This carrier holds about 2 kg of control devices in a cabinet and must come off its mounting plate for repair after one screw is undone, while its neighbours, 86 mm above and below its middle, stay in place. Seen from the front, from that middle, the 3 mm plate offers 12 mm square holes in columns at x = ±425 and rows at y = -36, 14 and 64, and an M5 thread at (400, 64); on the front go a 700 mm device rail with 4.2 tapping screws at (-307, -4) and (343, -4), and two snap-in terminals, which can be had for any thickness, in windows of 22 x 68 at (-392, -16) and (392, -4). Wires need at least 30 mm behind the front, and cables that run sideways are tied at four places: (-110, 63), (200, 63), (-130, -34) and (130, -34).

I fold a tray from 1.5 mm galvanised steel, 848 x 156 and 35 deep, which leaves 33.5 mm for wires behind its face. The long edges are turned back by only 17 mm, so cables can enter above and below.

The side walls reach the plate and end in two hooks each, in the rows at -36 and 64. A hook is 11 high in a 12 mm hole. The lower pair has 0.5 mm of play, so the upper pair carries the weight. Lifting by 6.5 mm frees them, and 8 mm is clear above.

A tab 20 wide lies on the plate at (400, 64). Its screw bars lifting, and a 12 mm hole in the face lets the screwdriver through. The tab is folded before its wall. The face has the two windows, 3.2 pilot holes for the rail, and four pairs of slots for cable ties.

The part in build123d (millimetres):

```python
"""Interface base."""

import math
from build123d import *

SHEET = 1.5
BEND_R = {1: 1, SHEET: 2, 2: 2, 3: 3, 4: 4, 5: 5}  # inside radius for each thickness
PITCH = 25  # of the slots in a rail
CLEAR = 6.2
SMALL_PILOT = 3.2
TIE_SLOT, TIE_SPAN = (3, 7), 9  # a cable tie goes round the bridge between two slots
PLATE_T = 3
GRID, GRID_HOLE = 50, 12
GRID_ROWS = range(300, 1901, GRID)
BASE_D, BASE_LIP = 35, 17  # wiring space behind a module's face
HOOK_PLAY = 0.5
RAIL_SCREW = 25  # twice the least distance of a screw from the rail's end
CROSS_DUCT = 438
LONG_DUCT = 598
ADAPTER_WINDOW = (22, 68)
INVERTER_AT, INVERTER_EARS = (276, 1518), [(0, -146), (0, 146)]
MODULES = {
    "Control": dict(box=(-575, -75, 1311, 1925), lock=(-150, 1350), rails=[(-325, y, 425, 0) for y in (1833, 1688, 1533, 1390)],
                    ducts=[(-325, y, CROSS_DUCT, 0) for y in (1897, 1766, 1609, 1451, 1327)] + [(x, 1612, LONG_DUCT, 90) for x in (-559, -91)]),
    "Contactor": dict(box=(-575, -75, 1178, 1303), lock=(-100, 1200), rails=[(-332, 1240, 400, 0)], adapters=[(-552, 1250, 0), (-103, 1255, 0)],
                      slots=[(-270, 1276, 50), (-180, 1276, 96)], ties=[(-236, 1288, 90)]),
    "Station": dict(box=(-75, 75, 1526, 1925), lock=(50, 1900), rails=[(0, 1712, 375, 90)]),
    "Terminal": dict(box=(-75, 75, 1178, 1518), lock=(50, 1200), rails=[(0, 1347, 250, 90)], adapters=[(0, 1203, 90)], signal_adapters=[(0, 1495, 90)],
                     ties=[(-59, 1490, 180)]),
    "Supply": dict(box=(225, 575, 1712, 1925), lock=(550, 1900), rails=[(402, 1800, 250, 0)], adapters=[(258, 1805, 0), (545, 1805, 0)]),
    "Inverter": dict(box=(225, 575, 1330, 1704), lock=(550, 1350), rails=[(444, y, 225, 0) for y in (1587, 1458)], adapters=[(515, 1675, 90), (515, 1381, 90)],
                     pilots=[(INVERTER_AT[0] + x, INVERTER_AT[1] + y) for x, y in INVERTER_EARS], ties=[(240, 1440, 180), (380, 1690, 90)]),
    "Starter": dict(box=(275, 575, 1172, 1322), lock=(550, 1300), rails=[(418, 1240, 200, 0)], adapters=[(298, 1228, 0), (541, 1228, 0)]),
    "Interface": dict(box=(-525, 325, 1008, 1164), lock=(300, 1150), rails=[(-82, 1082, 700, 0)], adapters=[(-492, 1070, 0)], feeds=[(292, 1082, 0)],
                      ties=[(-210, 1149, -90), (100, 1149, 90), (-230, 1052, -90), (30, 1052, -90)]),
}
CUT = Mode.SUBTRACT
PLANES = {"X": Plane.YZ, "Y": Plane.XZ, "Z": Plane.XY}
X, Y, Z = Vector(1, 0, 0), Vector(0, 1, 0), Vector(0, 0, 1)
AXES = {"X": X, "Y": Y, "Z": Z}
BOTH = (-1, 1)


def rounds(points, d):
    with BuildSketch() as sketch:
        with Locations(*points):
            Circle(d / 2)
    return sketch.sketch


def oblongs(points, w, h, r=0):
    with BuildSketch() as sketch:
        with Locations(*points):
            RectangleRounded(w, h, r) if r else Rectangle(w, h)
    return sketch.sketch


def tie_slots(ties):
    """A pair of slots at each place; unturned, the cable runs along y."""
    with BuildSketch() as sketch:
        with Locations(*[Pos(x, y) * Rot(0, 0, turn) for x, y, turn in ties]):
            with GridLocations(TIE_SPAN, 0, 2, 1):
                Rectangle(*TIE_SLOT)
    return sketch.sketch


def outline(points):
    with BuildSketch() as sketch:
        with BuildLine():
            Polyline(*points, close=True)
        make_face()
    return sketch.sketch


def folded(points, t):
    """Section of sheet t thick that lies left of the line through the points."""
    spots = [Vector(*p) for p in points]
    ways = [(b - a).normalized() for a, b in zip(spots, spots[1:])]
    with BuildSketch() as sketch:
        with BuildLine():
            for side in (0, t):
                last = spots[0] + Z.cross(ways[0]) * side
                for corner, a, b in zip(spots[1:], ways, ways[1:]):
                    hand = math.copysign(1, a.cross(b).Z)
                    radius = BEND_R[t] + (t if hand > 0 else 0)
                    centre = corner - a * radius * math.tan(math.radians(a.get_angle(b)) / 2) + Z.cross(a) * hand * radius
                    arc = [centre - Z.cross(way) * hand * (radius - hand * side) for way in (a, (a + b).normalized(), b)]
                    Line(last, arc[0])
                    ThreePointArc(*arc)
                    last = arc[2]
                Line(last, spots[-1] + Z.cross(ways[-1]) * side)
            for end in (0, -1):
                Line(spots[end], spots[end] + Z.cross(ways[end]) * t)
        make_face()
    return sketch.sketch


def row(reach, pitch=PITCH, between=False):
    """Places at even pitch within reach of the middle: through it, or halfway between those."""
    count = int(reach // pitch) + 1
    return [at for k in range(-count, count + 1) if abs(at := (k + 0.5 * between) * pitch) <= reach]


def ends(x, y, length, turn):
    """The two screws of a rail or duct."""
    reach = max(row(length / 2 - RAIL_SCREW / 2))
    return [(x, y + s * reach) if turn else (x + s * reach, y) for s in BOTH]


def prism(axis, sketch, start, end, mode=Mode.ADD):
    """Extrudes a sketch along an axis. It lies on the other two: X: y, z; Y: x, z; Z: x, y."""
    return extrude((Pos(AXES[axis] * start) * PLANES[axis].location * sketch).faces(), end - start, AXES[axis], mode=mode)


def holes(axis, points, d, start, end):
    prism(axis, rounds(points, d), start, end, CUT)


def arch(w, top, foot, t):
    return folded([(w / 2, foot), (w / 2, top), (-w / 2, top), (-w / 2, foot)], t)


def relief_of(t):
    """How far a corner's relief reaches from the outer face: half a thickness past the bend."""
    return BEND_R[t] + 1.5 * t


def middle(box):
    return (box[0] + box[1]) / 2, (box[2] + box[3]) / 2


def within(box, points):
    """Points of the plate, from the middle of a module."""
    return [(p[0] - middle(box)[0], p[1] - middle(box)[1]) for p in points]


def cut_tie_slots(box, ties, face):
    prism("Z", tie_slots([(*at, turn) for at, (*_, turn) in zip(within(box, ties), ties)]), *face, CUT)


def hooked_tray(box, depth, t):
    """A tray whose side walls end in four hooks for the grid; neighbours share a column of holes."""
    w, h, relief = box[1] - box[0] - 2, box[3] - box[2], relief_of(t)
    prism("Y", arch(w, depth, 0, t), relief - h / 2, h / 2 - relief)
    prism("X", arch(h, depth, depth - BASE_LIP, t), relief - w / 2, w / 2 - relief)
    rows = [y for y in GRID_ROWS if box[2] + relief + GRID_HOLE <= y <= box[3] - relief + 1]
    for y, play in ((rows[0], HOOK_PLAY), (rows[-1], 0)):
        seat, throat = y - middle(box)[1] - GRID_HOLE / 2, -PLATE_T - 0.3
        hook = outline([(seat + play, 0), (seat + play, throat), (seat - 4.5, throat), (seat - 6, throat - 1), (seat - 6, throat - 5), (seat + 5, throat - 5), (seat + 5, 0)])
        prism("X", hook, -w / 2, t - w / 2)
        prism("X", hook, w / 2 - t, w / 2)


def module_base(box, lock, rails, ducts=(), adapters=(), signal_adapters=(), feeds=(), slots=(), pilots=(), ties=()):
    wall, face = (box[3] - box[2]) / 2, (BASE_D - SHEET, BASE_D)
    (x, y), = within(box, [lock])
    tab = [(abs(y) - 8, 0), (wall, 0), (wall, BASE_D - BASE_LIP)]  # for the screw that bars lifting
    with BuildPart() as part:
        hooked_tray(box, BASE_D, SHEET)
        prism("X", folded(tab if y > 0 else [(-u, z) for u, z in reversed(tab)], SHEET), x - 10, x + 10)
        holes("Z", [(x, y)], CLEAR, 0, SHEET)
        holes("Z", [(x, y)], 12, *face)
        holes("Z", within(box, [p for run in (*rails, *ducts) for p in ends(*run)] + list(pilots)), SMALL_PILOT, *face)
        if ties:
            cut_tie_slots(box, ties, face)
        for adapter in (*adapters, *signal_adapters, *feeds):
            prism("Z", oblongs(within(box, [adapter]), *ADAPTER_WINDOW[::-1 if adapter[2] else 1]), *face, CUT)
        for slot in slots:
            prism("Z", oblongs(within(box, [slot]), slot[2], 16, 3), *face, CUT)
    return part.part


result = module_base(**MODULES['Interface'])
```
